Under each arm of a 600 g racing quadcopter sits a soft foot that takes landings on concrete and wet grass. The arm's flat underside is 13 mm wide and free from 50 to 96 mm out from the body's centre, while the lowest part of the body hangs 3.7 mm below that underside. Feet get torn off and replaced, so they must be cheap and quick to fit; the yearly number is 4,000, and no tool may cost more than 300 euros.

A foot that is both cushion and spare part can be a plain block of foam. I use self-adhesive EVA, cut from strip on a steel-rule die, which is cheap enough for the tooling limit. Fitting one means cleaning the arm and pressing the pad on.

It is 10 mm thick. The body hangs 3.7 mm below the arm, so 6.3 mm of clearance is left before the foam compresses.

The pad is as wide as the arm, 13 mm, and 28 mm long, which fits easily in the free length. Its area is about 333 mm². A quarter of the craft's weight, 1.5 N, presses it with only 4.4 kPa; a landing at ten times that gives 44 kPa. How far the foam sinks then has to be tested.

The corners have a 6 mm radius, so grass finds no sharp corner to peel.

The part in build123d (millimetres):

```python
"""Landing pad."""

from build123d import *

PAD_H = 10
ARM_W = 13
PAD_L = 28
PAD_W = ARM_W
PAD_R = 6

with BuildPart() as pad:
    with BuildSketch():
        RectangleRounded(PAD_L, PAD_W, PAD_R)
    extrude(amount=PAD_H)

result = pad.part
```
